One quarter of a barrel's middle section, 2500 mm in outside diameter and 1110 mm long, doubles as a radiator fin. Coolant tubes 25 mm wide lie round its outside.

Datum is the front edge, at mid-width. The tubes' centres are at 211, 433, 655, 877 and 1099 mm. At mid-width an 8 mm stub leaves each tube inward, 3 mm ahead of its centre. Each stub is welded to its tube from inside the barrel, so a torch must get through. No opening may show beside a tube.

The skin is welded to its neighbours on all four edges. At launch the whole barrel carries 210 kN lengthwise, and a ring plate at the aft edge hangs 70 kN round the barrel, 72 mm inside the skin. That plate reaches from 14 mm ahead of the aft edge to 6 mm past it, and has a gap of 90 mm at mid-width, which leaves the last stub free. Two a year.

Cut flat by laser and rolled, one sheet of 5 mm aluminium 5052 gives wall and fin together. It conducts heat well and welds to its neighbours. White paint, put on after welding, radiates while taking in little sunlight.

Each stub gets a window 50 mm round the barrel and 18 mm along it. The length makes room for the torch; the 18 mm stays hidden under the 25 mm tube. The last window ends 5 mm from the aft edge, a thin strip that the seam weld has to back.

Lengthwise, 210 kN over 39,200 mm² is only 5.4 MPa. The ring plate decides the thickness: 9.5 N/mm × 72 mm, shared by the skins on either side, bends this one with up to 83 MPa. With the lengthwise load that makes 88, against about 90 allowed once welded, so this needs a load test.

CAD program (build123d, mm):

```python
"""Radiator skin. z runs aft along the barrel's axis: the front edge lies at z = 3106, and mid-width at azimuth 45 degrees."""

import math
from build123d import *

PORT_AZ = (20, 70, 110, 160)
UMBILICAL_AZ = PORT_AZ[2]
BARREL_R = 1250
SKIN_T = 5
BARREL_Z = 2440
SKIRT_Z = 5070
RING_Z = 3095
RING_PITCH = 222
RINGS = 8
RING_ZS = [RING_Z + k * RING_PITCH for k in range(RINGS)]
SEAM_ZS = [BARREL_Z, RING_ZS[0] + 11, RING_ZS[5] + 11, SKIRT_Z]  # the cross seams lie under radiator tubes; four lengthwise seams
DOOR_WAY = (22, 2570, 2950, 28)
ACCESS_WAY = (20, 3333, 3523, 20)
ACCESS_AZ = (72, 108)
DOOR_AZ = 65
FILL_AZ, FILL_Z, FILL_D, RELAY_AZ, RELAY_Z, RELAY_D = range(69, 112, 6), 4880, 24, 122, 2850, 80
STUB_HOLE = (50, 18)
STUB_Z = -3
ROLL_Z = 2560
ROLL_AZ = 5
ROLL_D = 28
HARNESS_Z = 2620
ROLL_BOLTS = 42
ROLL_NOZZLES = 17
WING_Z = 3835
ROOT_X = 1320
PANEL_X = 1600
PANEL_W = 1040
SEAM = 44
TIE_ZS = (-675, -225, 225, 675)
TIE_SEAT = (60, 26, 4)
DRIVE_HOLE = 120
CLEAR = {3: 3.4, 4: 4.5, 5: 5.5, 6: 6.6, 8: 9, 12: 13.5}
DOWN = (Align.CENTER, Align.CENTER, Align.MAX)


def sin(a):
    return math.sin(math.radians(a))


def cos(a):
    return math.cos(math.radians(a))


def tan(a):
    return math.tan(math.radians(a))


def asin(x):
    return math.degrees(math.asin(x))


def shifted(line, t):
    """The line that runs t outside a meridian."""
    normals = [((b[1] - a[1]) / math.dist(a, b), (a[0] - b[0]) / math.dist(a, b)) for a, b in zip(line, line[1:])]
    out = []
    for p, m, n in zip(line, normals[:1] + normals, normals + normals[-1:]):
        k = t / (1 + m[0] * n[0] + m[1] * n[1])
        out.append((p[0] + k * (m[0] + n[0]) if p[0] else 0, p[1] + k * (m[1] + n[1])))
    return out


def walled(line, t):
    return line + shifted(line, t)[::-1]


def section(points):
    with BuildSketch(Plane.XZ) as sketch:
        Polygon(*points, align=None)
    return sketch.sketch


def on_wall(az, r, z, lean=0):
    """A place on a cylinder or cone: z outward, y aft along the wall."""
    return Rot(0, 0, az) * Plane((r, 0, z), x_dir=(0, 1, 0), z_dir=(cos(lean), 0, -sin(lean))).location


def bores(places, d, depth):
    """Holes that run from each place along its -z."""
    with Locations(*places):
        Cylinder(d / 2, depth, align=DOWN, mode=Mode.SUBTRACT)


def turned(profile, arc=360):
    with BuildPart() as part:
        revolve(section(profile), Axis.Z, arc)
    return part.part


def annulus(r0, r1, z0, z1):
    return [(r0, z0), (r1, z0), (r1, z1), (r0, z1)]


def wall_panel(wall, holes=(), windows=(), arc=90):
    """A piece of a cylinder or cone from azimuth 0. wall: outer radius and z at its front edge, lean, length, thickness;
    holes: azimuth, way along, diameter or an oval's two sizes; windows: two azimuths, two ways along."""
    r, z, lean, length, t = wall
    with BuildPart() as panel:
        revolve(section(walled([(r, z), (r + length * sin(lean), z + length * cos(lean))], -t)), Axis.Z, arc)
        for az, u, d in holes:
            at = on_wall(az, r, z, lean) * Pos(0, u, 2)
            if isinstance(d, tuple):
                with BuildSketch(Plane(at)):
                    SlotOverall(*d)
                extrude(amount=-t - 8, mode=Mode.SUBTRACT)
            elif d > 150:  # a wide hole is cut in the flat, and flares as the wall is rolled
                bent = r / cos(lean) + u * tan(lean)
                for down in (0, t + 8):
                    with BuildSketch(Plane(at * Pos(0, 0, -down))):
                        Ellipse((bent + 2 - down) * math.tan(d / (2 * bent - t)), d / 2)
                loft(ruled=True, mode=Mode.SUBTRACT)
            else:
                bores([at], d, t + 8)
        for a0, a1, u0, u1 in windows:
            add(Rot(0, 0, a0) * turned(annulus(r - t - 2, r + 2, z + u0, z + u1), a1 - a0), mode=Mode.SUBTRACT)
    return panel.part


def skin(course, holes=()):
    """The wall and holes of a barrel panel; holes: azimuth from its middle, z, diameter."""
    z0, z1 = SEAM_ZS[course : course + 2]
    return (BARREL_R, z0, 0, z1 - z0, SKIN_T), [(45 + az, z - z0, d) for az, z, d in holes if z0 < z < z1]


def doorway(course, az, way):
    """The window for a door in a panel of that course; az counts from the panel's middle."""
    arc, z0, z1, _ = way
    return 45 + az - arc / 2, 45 + az + arc / 2, z0 - SEAM_ZS[course], z1 - SEAM_ZS[course]


COOLANT_HOLES = [(0, z + STUB_Z, STUB_HOLE) for z in RING_ZS]  # room for the torch round each stub, under its radiator tube
TIE_Y = PANEL_W / 2 + SEAM - (PANEL_X - ROOT_X)  # the folded panels' middle
TIE_HOLES = [[(way * asin(TIE_Y / (BARREL_R - SKIN_T / 2)), WING_Z + z, (TIE_SEAT[0] + 3.3, TIE_SEAT[0] + 0.2)) for z in TIE_ZS] for way in (1, -1)]  # the seats stand along x
DRIVE_WAY = [(0, WING_Z, DRIVE_HOLE)]
ROLL_HOLES = [(az, ROLL_Z + s * dz, d) for az in (-ROLL_AZ, ROLL_AZ) for s in (-1, 1) for dz, d in ((ROLL_NOZZLES, ROLL_D + 1), (ROLL_BOLTS, CLEAR[5]))]
HARNESS_D = 40
SKINS = {"Front skin": skin(0, COOLANT_HOLES), "Roll skin": skin(0, ROLL_HOLES),
         "Umbilical skin": (*skin(0, COOLANT_HOLES + [(UMBILICAL_AZ - 90, HARNESS_Z, HARNESS_D), (RELAY_AZ - 90, RELAY_Z, RELAY_D)]), [doorway(0, DOOR_AZ - 90, DOOR_WAY)]),
         "Access skin": (*skin(1, COOLANT_HOLES), [doorway(1, az - 90, ACCESS_WAY) for az in ACCESS_AZ]),
         "Radiator skin": skin(1, COOLANT_HOLES), "Drive skin": skin(1, DRIVE_WAY + TIE_HOLES[0]), "Left drive skin": skin(1, DRIVE_WAY + TIE_HOLES[1]),
         "Aft radiator skin": skin(2, COOLANT_HOLES), "Fill skin": skin(2, COOLANT_HOLES + [(az - 90, FILL_Z, FILL_D) for az in FILL_AZ]),
         "Aft skin": skin(2, TIE_HOLES[0]), "Left aft skin": skin(2, TIE_HOLES[1])}

result = wall_panel(*SKINS['Radiator skin'])
```
